Design the plain bearing for a nitrided, ground shaft of 49.96 mm that slides 115 mm and turns half a revolution at each tool change, once a minute. It is pressed into a steel housing with a 62 mm bore, 32 mm deep, whose wall is 8.5 mm at its thinnest. A rod seal sits directly behind it. In service the shaft points down, and the bush's inner end stands about 200 mm under the gearbox's oil level. The side load is about 400 N. The shaft carries a long arm, so running clearance should stay under 0.1 mm. 300 pieces a year.

Pressure is low: 400 N over 50 × 32 mm is 0.25 MPa. What matters is that a slow, reversing motion, which builds hardly any oil film, does not score the shaft, so I choose CuSn12 bronze, turned from bar.

The bush uses the housing's full 32 mm of length, to steady the arm. The outside is 62.09 mm, so it presses in with 0.09 mm of interference and needs no screw or pin.

Pressing squeezes the bore. The housing gives a little too, so by the thick-cylinder formulas I expect the bore to close by about 0.07 mm, and I turn it to 50.11 mm. It should end at 50.04, with 0.08 mm of clearance on the shaft. Bored to its running size beforehand, it would keep only about 0.01 mm and could seize.

The edges have 0.5 mm chamfers, which start it into the housing.

CAD program (FreeCAD, mm):

```python
"""Guide bush, on the z axis; z = 0 is the gearbox's motor face, so the bush begins at 350."""

import FreeCAD as App
import Part
from FreeCAD import Vector

BUSH_D = 62
BUSH_Y = (350, 382)
SHAFT_D = 50
CHAMFER = 0.5

outer_r = (BUSH_D + 0.09) / 2
bore_r = (SHAFT_D + 0.11) / 2  # pressing closes the bore by about 0.07
bottom, top = BUSH_Y

# half section in the XZ plane, its sharp corners chamfered
points = [
    Vector(bore_r + CHAMFER, 0, bottom),
    Vector(outer_r - CHAMFER, 0, bottom),
    Vector(outer_r, 0, bottom + CHAMFER),
    Vector(outer_r, 0, top - CHAMFER),
    Vector(outer_r - CHAMFER, 0, top),
    Vector(bore_r + CHAMFER, 0, top),
    Vector(bore_r, 0, top - CHAMFER),
    Vector(bore_r, 0, bottom + CHAMFER),
]
profile = Part.Face(Part.makePolygon(points + points[:1]))

result = profile.revolve(Vector(0, 0, 0), Vector(0, 0, 1), 360)
Part.show(result)
```
